An air pump in a robot mop pushes water out of a removable tank. Where the tank slides under the chassis, the air needs a joint that makes itself.

Datum: the floor of a round recess in the chassis's underside, on its axis; heights upward.

- Recess: 11 mm across, 2 mm deep. A 5 mm hole leads on through a plate 1.5 mm thick.
- Air tube: silicone, 3.1 mm bore, 5 mm outside, ending at height 2.8.
- The tank's flat top passes at height -2.5, with a 2 mm vent on the axis.
- The tank arrives sideways. Its top edge is sloped off, down to height -3.2 over 4 mm. It has play under the chassis and can ride 0.2 mm higher or lower.
- Air at 2 kPa; water may splash.
- It must seal after hundreds of tank changes and stay in the chassis when the tank leaves.
- 300,000 a year.

The joint has to give way sideways and then press lightly on the tank, so this is a soft silicone lip. Silicone keeps its spring in water and is pressed in a simple mould.

The lip flares like a skirt from 6.6 mm to 9.2 mm across and ends 3.1 mm below the recess's floor. That length is tightly bound: the tank's edge comes in at 3.2 mm, so a longer lip would be caught and folded. Even this one can be: a tank that rides 0.2 mm high brings its edge in at 3.0 mm, 0.1 mm above the lip's end. So the designer of the tank's lid is asked to run its slope down to height -3.6 over the same 4 mm, which leaves the lid 0.8 mm thick at that edge. A high tank's edge then comes in at 3.4 mm, 0.3 mm below the lip's end. With the tank home, its top bends the lip by 0.6 mm, give or take the 0.2 mm of play. At 2 kPa the air lifts the lip with only about 0.1 N.

The recess leaves 0.9 mm all round for the lip to spread.

Above, a stem 5.0 to 5.1 mm thick fills the 5 mm hole. It narrows to a spigot of 3.3 to 3.4 mm, which stretches the tube's 3.1 mm bore and reaches 3.2 mm into it. A hole of about 1.7 mm carries the air through.

The stem's squeeze alone isn't sure to keep the nozzle in the chassis. It is 0.1 mm at the recess's floor and 0.02 mm at the plate's top, and the scatter of the two mouldings can use that up; the tank's drag on the lip could then work the nozzle out. So the stem has a bead 6 mm across just above the plate, from height 1.5 to 2, tapering to the spigot at 2.7. It overlaps the plate by 0.5 mm all round. The spigot pulls it through the hole from above, and it ends 0.1 mm short of the tube. The mould stays simple, as silicone gives enough to be pulled out past such a bead.

The model, in build123d:

```python
"""Nozzle. z = 0 is the floor of its recess in the chassis; the lip is bent 0.6 by the tank and seals round its vent."""

from build123d import *

FLOOR_LOW = 18
TANK_TOP = 17.5
NOZZLE_SUNK = 2


def outline(*points, radius=0):
    turn = sum(a[0] * b[1] - a[1] * b[0] for a, b in zip(points, points[1:] + points[:1]))
    with BuildSketch() as sketch:
        Polygon(*(points if turn > 0 else points[::-1]), align=None)
        if radius:
            fillet(sketch.vertices(), radius)
    return sketch.sketch


def turn(*profile, at=(0, 0), mode=Mode.ADD):
    """A profile of points (radius, height), revolved about an upright axis."""
    revolve(Plane((*at, 0), x_dir=(0, 1, 0), z_dir=(1, 0, 0)) * outline(*profile), Axis((*at, 0), (0, 0, 1)), mode=mode)


lip = TANK_TOP - 0.6 - FLOOR_LOW - NOZZLE_SUNK
with BuildPart() as nozzle:
    # the bead, 3 in radius, lies on the chassis's plate and keeps the nozzle in
    turn((3.7, lip), (4.6, lip), (3.3, 0), (2.55, 0), (2.51, 1.5), (3, 1.5), (3, 2), (1.7, 2.7), (1.65, 6), (0.8, 6), (0.9, -0.6), (2.5, -0.6))

result = nozzle.part
```
